Behind a rover, a frame on the rear axle carries a 0.75 kg radar unit in front and an antenna of about 1 kg that hangs out to the rear; this part is the upright at each side, and two are needed a year. Taking the axle's centre as datum, x rearward and z up in mm, it bolts flat against a clamp whose 62 wide saddle ends at z 57, with M4 screws at x ±22, z 49. A front sheet lies on its edge at x -45 with M3 screws at z 108 and 196, and a top sheet lies on its edge at z 218 with M3 screws at x -26 and 13; wheel cleats shake it at up to 12 Hz in dust and wet.

Both sheets screw into this part's edges, so the thickness comes from the threads: 6.35 mm leaves 1.7 mm of metal each side of an M3. With 6061 plate, laser-cut and tapped in a jig, no brackets are needed.

The plate is 77 x 177 mm. Its foot stays solid up to z 57, where the clamp's saddle ends, and has two M4 threads through it.

Above that, a window leaves 11 mm chords at both sides and the top. The overhanging antenna and the shaking push the frame fore and aft, and an open rectangle would resist only by bending its corners. One diagonal brace, 7 mm wide, turns it into two triangles that carry the push along their members. Corners in the window have 3 mm radii.

The edge threads are 7 mm deep, which keeps them within the 11 mm chords. Tumbling and blasting finish it.

CAD program (FreeCAD, mm):

```python
"""Truss side. x runs rearward from the rover's middle, so that the axle's centre lies at x 290, y 0; y is up (the brief's z), and z runs through the thickness."""

import math
import FreeCAD as App
import Part
from FreeCAD import Vector

PITCH = {2.5: 0.45, 3: 0.5, 4: 0.7, 5: 0.8, 6: 1, 10: 1, 12: 1, 16: 1, 30: 1}
WHEELBASE = 580
REAR_X = WHEELBASE / 2
FRAME_T = 6.35
CLAMP_SADDLE = (62, 57)
TRUSS_FEET = [(-22, 49), (22, 49)]
TRUSS_X, TRUSS_Z, TRUSS_CHORD, TRUSS_BRACE = (245, 322), (41, 218), 11, 7
TRUSS_TOP_X = (264, 303)
TRUSS_FRONT_Z = (108, 196)


def round_upright_edges(solid, radius):
    edges = [e for e in solid.Edges if e.BoundBox.ZLength > FRAME_T / 2]
    return solid.makeFillet(radius, edges)


def sink(spots, way, d, depth, kind="tap"):
    """The cutters for a pattern of holes, sunk from the spots along way. kind: tap, through or blind."""
    cutters = []
    for spot in spots:
        cutters.append(Part.makeCylinder(d / 2, depth, spot, way))
        if kind == "blind tap":
            cutters.append(Part.makeCylinder((d - PITCH[d]) / 2, depth + 3 * PITCH[d], spot, way))
    return cutters


def lattice(x0, x1, y0, y1):
    """The windows that one diagonal brace leaves of a field."""
    diagonal = math.hypot(x1 - x0, y1 - y0)
    dx = TRUSS_BRACE / 2 * diagonal / (y1 - y0)
    dy = TRUSS_BRACE / 2 * diagonal / (x1 - x0)
    windows = []
    for corners in (
        [(x0, y0), (x1 - dx, y0), (x0, y1 - dy)],
        [(x1, y1), (x0 + dx, y1), (x1, y0 + dy)],
    ):
        points = [Vector(x, y, 0) for x, y in corners]
        window = Part.Face(Part.makePolygon(points + points[:1])).extrude(Vector(0, 0, FRAME_T))
        windows.append(round_upright_edges(window, 3))
    return windows


side = Part.makeBox(TRUSS_X[1] - TRUSS_X[0], TRUSS_Z[1] - TRUSS_Z[0], FRAME_T, Vector(TRUSS_X[0], TRUSS_Z[0], 0))
side = round_upright_edges(side, 2)
for window in lattice(TRUSS_X[0] + TRUSS_CHORD, TRUSS_X[1] - TRUSS_CHORD, CLAMP_SADDLE[1], TRUSS_Z[1] - TRUSS_CHORD):
    side = side.cut(window)

TRUSS_SIDE_HOLES = (
    sink([Vector(REAR_X + x, z, FRAME_T) for x, z in TRUSS_FEET], Vector(0, 0, -1), 4, FRAME_T, "tap")
    + sink([Vector(x, TRUSS_Z[1], FRAME_T / 2) for x in TRUSS_TOP_X], Vector(0, -1, 0), 3, 7, "blind tap")
    + sink([Vector(TRUSS_X[0], z, FRAME_T / 2) for z in TRUSS_FRONT_Z], Vector(1, 0, 0), 3, 7, "blind tap")
)
for hole in TRUSS_SIDE_HOLES:
    side = side.cut(hole)

result = side.removeSplitter()
Part.show(result)
```
